This is the foot of a raised floor post. It joins an 82 x 41 mm column, standing upright at its centre with a 3 mm weld round the outside, to a concrete slab with M10 anchors on an 80 mm square about the same centre. Holes drilled on site will be a few millimetres out, and a spare anchor position beside each long face of the column is wanted. The worst load is 4 kN downwards, 65.5 mm from the centre along the column's long axis. The air is sometimes damp and must stay free of metal whiskers. 3,000 are needed a year.

The load falls outside any foot that just covers the anchors, so the plate must work with them. I make it 120 mm square: the load then lies 5.5 mm past the edge, and the far anchors hold down only 4,000 x 5.5 / 100 = 220 N between them.

The edge then pushes up with 4.22 kN, 19 mm from the column. That is 80 N m on about 89 mm of plate, the full width less two slots. In 6.35 mm S235 it gives 134 MPa; 4 mm plate would reach about 338 and yield.

The corner slots are 20 x 11 mm, each a quarter turn from the last. Each takes up 5 mm either way along its length but only 0.5 mm across it, so a hole further out that way must be drilled again. Two more lie beside the long faces, 11 mm clear of the weld. All are wider than the plate is thick, which suits laser cutting. The plate is deburred, then hot-dip galvanised with the column, because plated zinc can grow whiskers.

CAD program (OpenSCAD, mm):

```openscad
// Base plate.

$fn = 96;

M10_CLEAR = 11;  // ISO 273, for the slab anchors
BASE_W = 120;
BASE_R = 12;
BASE_T = 6.35;
SLOT_L = 20;
SLOT_W = M10_CLEAR;
SLOT_AT = 40;

module slot(length, width) {
    hull()
        for (x = [-1, 1] * (length - width) / 2)
            translate([x, 0])
                circle(d = width);
}

linear_extrude(BASE_T)
    difference() {
        offset(r = BASE_R)
            square(BASE_W - 2 * BASE_R, center = true);

        // Each corner slot is a quarter turn from the last
        for (p = [[SLOT_AT, SLOT_AT], [-SLOT_AT, -SLOT_AT]])
            translate(p)
                rotate(90)
                    slot(SLOT_L, SLOT_W);
        for (p = [[-SLOT_AT, SLOT_AT], [SLOT_AT, -SLOT_AT]])
            translate(p)
                slot(SLOT_L, SLOT_W);

        for (y = [-SLOT_AT, SLOT_AT])
            translate([0, y])
                slot(SLOT_L, SLOT_W);
    }
```
